The steering fork of a small self-propelled machine has two side plates, 400 a year, that join a 60 mm kingpin to a hand tiller. Measured ahead of the kingpin's axis and above the floor, the tiller's 10 mm pivot pin is at 355/155 mm, a 12.7 mm spring pin crosses at 185/117, and the front axle's top is at 74; nothing may reach beyond 400. The tiller's tail carries a 12.7 mm pin 41 mm below the pivot, which swings 60 degrees to the rear and must be stopped at both ends, with 2.6 kN on each plate. The deck's underside is 166.5 mm up and, over the fork's swing, ends within 279 mm of the kingpin, and steering stops with 32 mm sleeves hang from it, 240 mm out, between 146.5 and 164.5 mm.

One laser-cut profile in 6.35 mm S235 does the work of lever, bearing plate and stops. It is welded to the kingpin and powder coated.

The upper edge rises in steps. It stays at 142 mm near the kingpin, rises to 162 mm between 225 and 292 mm out, so that it overlaps the steering stops by 15.5 mm and still clears the deck by 4.5 mm, and reaches 175 mm beyond the deck's corner, where the pivot needs steel above it.

A notch open at the bottom takes the tail pin, and its two walls are the tiller's stops. The tooth in front of it is 13.6 mm wide. With 2.6 kN acting 8 mm below its root it sees about 106 MPa, under half the yield stress. The notch's corners have 3 mm radii. At the pivot, about 2.75 kN on 10 x 6.35 mm gives 43 MPa.

The part in FreeCAD (millimetres):

```python
"""Fork cheek, drawn lying flat: x runs ahead from the kingpin's axis, y up from the floor. The two walls of its notch are the tiller's stops."""

import math
import FreeCAD as App
import Part
from FreeCAD import Vector

PLATE_T = 6.35
PLAY = 0.2
CHEEK = [(-15, 92), (320, 92), (333, 105), (375, 105), (375, 175), (305, 175), (292, 162), (225, 162), (210, 142), (-15, 142)]
PIVOT_X = 355
PIVOT_Z = 155
TILLER_SWING = 60
CROSS_PIN_D, STOP_ARM, NOTCH_R, TILLER_ANCHOR = 12.7, 41, 33, (185, 117)  # the pin in the tiller's tail swings in the notch; the spring pin crosses at TILLER_ANCHOR
PIVOT_D = 10


def polar(radius, angle, centre=(0, 0)):
    return centre[0] + radius * math.cos(math.radians(angle)), centre[1] + radius * math.sin(math.radians(angle))


def turn(point, angle):
    return polar(point[1], angle + 90, polar(point[0], angle))


def moved(points, to):
    return [(u + to[0], v + to[1]) for u, v in points]


def hole(d, point):
    return Part.makeCylinder(d / 2, PLATE_T, Vector(*point, 0))


def outline(points, radius):
    wire = Part.makePolygon([Vector(x, y, 0) for x, y in points + points[:1]])
    plate = Part.Face(wire).extrude(Vector(0, 0, PLATE_T))
    corners = [e for e in plate.Edges if abs(e.CenterOfMass.z - PLATE_T / 2) < 1e-4]
    return plate.makeFillet(radius, corners)


pin, out = CROSS_PIN_D / 2, STOP_ARM + CROSS_PIN_D
swung = [turn((-pin, -reach), -TILLER_SWING) for reach in (NOTCH_R, out)]
notch = [(pin, -2 * STOP_ARM), (pin, -NOTCH_R), turn((0, -NOTCH_R), -TILLER_SWING / 2), *swung, (swung[1][0], -2 * STOP_ARM)]

cheek = outline(CHEEK, 10)
cheek = cheek.cut(outline(moved(notch, (PIVOT_X, PIVOT_Z)), 3))
cheek = cheek.cut(hole(PIVOT_D + PLAY, (PIVOT_X, PIVOT_Z)))
cheek = cheek.cut(hole(CROSS_PIN_D + PLAY, TILLER_ANCHOR))

result = cheek
Part.show(result)
```
